Please design the dark facing that covers the steel lip above the drive bays of a 1U server. It frames ten status lights and the power button, and it's what the customer sees first. 4,000 a year; 0 to 40 °C.

Datum: x from the case centre, z from its underside, mm. The lip is 1.2 thick and flat from z 32.1 to 40.0, with rounded bends above and below. The room is z 29.9 to 42.2, between case walls at x ±212.7. Light pipes of 4 mm stand 2.4 proud of it and should end flush with your face; they start at x 69.5 and follow every 7.5. The button is 4.4 across, at x 145.3. The lip has a 3.4 hole at x 190 and a slot 6 long and 3.4 high at x −190. All of these are centred at z 36.5. Adhesive tape may be used on the lip.

The pipes set the thickness at 2.4 mm. I mould the strip in black polycarbonate in a polished cavity, so the gloss comes from the tool. The gate is under the middle, which halves the flow length in a strip 423.4 mm long.

The strip is 10.6 mm high and leaves 1 mm at each end. The lamp holes are 4.2 mm and the button's is 4.8, so the button runs free.

Two 3 mm pegs, 2 mm long, place it on the lip, and tape holds it. The right peg fits the round hole and the left one lies in the slot. Polycarbonate grows more than steel, by about 0.4 mm over the 380 mm between pegs for 20 K. The slot gives 1.5 mm each way. The end gaps are tighter. The left end lies 402 mm from the right peg and grows by 0.42 mm at 40 °C. With the peg's 0.2 mm of play taken up to the left, it moves 0.62 mm, so a gap of 0.3 mm would be 0.3 mm too small. The gap of 1 mm leaves 0.38 mm for the tolerances of strip and case. The fit at 40 °C still has to be checked on moulded strips.

The pegs' play also lets the top edge rise by 0.2 mm. From z 42.1 it would reach 42.3, which is 0.1 mm out of the room, so I put that edge at z 41.8, and it reaches 42.0 at most. Solid pegs would be thicker than the 2.4 mm wall and leave sink marks on the glossy face; each has a 1.5 mm hole, 2 mm deep, from its tip, which leaves a wall of about 0.7 mm. Without draft the edges, holes and pegs would drag in the mould. They have 1°, about 0.04 mm a side over the thickness. The strip has its full length and height at the lip, and the lamp and button holes widen from their size at the face towards the lip.

The part in OpenSCAD (millimetres):

```openscad
// Indicator strip.

$fn = 96;

T = 1.21;
PAN_X = 213.9;
IN_X = PAN_X - T;
STRIP_T = 2.4;
STRIP_Z = [31.2, 41.8];
STRIP_PEGS_X = [-190, 190];
END_GAP = 1;  // takes up the strip's growth at 40 degrees C and the pegs' play
PEG_D = 3;
PEG_L = 2;
PEG_CORE = 1.5;  // hollow, against sink marks on the face
DRAFT = 1;
LAMP_Z = 36.5;
LAMP_D = 4;
LAMPS_X = [for (i = [0:9]) 69.5 + 7.5 * i];
BUTTON_X = 145.3;
BUTTON_D = 4.4;  // across the button

eps = 0.01;

// Round pin from y = 0 back to y = l, with radius r at y = 0; a positive taper
// narrows it. before and after lengthen its ends along the same slope.
module drafted_pin(r, l, taper, before = 0, after = 0) {
    translate([0, -before, 0])
        rotate([-90, 0, 0])
            cylinder(
                h = before + l + after,
                r1 = r + before * tan(taper),
                r2 = r - (l + after) * tan(taper)
            );
}

module strip() {
    size = [2 * (IN_X - END_GAP), STRIP_Z[1] - STRIP_Z[0]];
    inset = 2 * STRIP_T * tan(DRAFT);
    translate([0, STRIP_T, (STRIP_Z[0] + STRIP_Z[1]) / 2])
        rotate([90, 0, 0])
            linear_extrude(
                height = STRIP_T,
                scale = [1 - inset / size[0], 1 - inset / size[1]]
            )
                square(size, center = true);
}

// they widen towards the lip
module holes() {
    for (x = LAMPS_X)
        translate([x, 0, LAMP_Z])
            drafted_pin(LAMP_D / 2 + 0.1, STRIP_T, -DRAFT, before = eps, after = eps);
    translate([BUTTON_X, 0, LAMP_Z])
        drafted_pin(BUTTON_D / 2 + 0.2, STRIP_T, -DRAFT, before = eps, after = eps);
}

module pegs() {
    for (x = STRIP_PEGS_X)
        translate([x, STRIP_T, LAMP_Z])
            drafted_pin(PEG_D / 2, PEG_L, DRAFT, before = eps);
}

module peg_cores() {
    for (x = STRIP_PEGS_X)
        translate([x, STRIP_T, LAMP_Z])
            drafted_pin(PEG_CORE / 2, PEG_L, -DRAFT, after = eps);
}

difference() {
    union() {
        difference() {
            strip();
            holes();
        }
        pegs();
    }
    peg_cores();
}
```
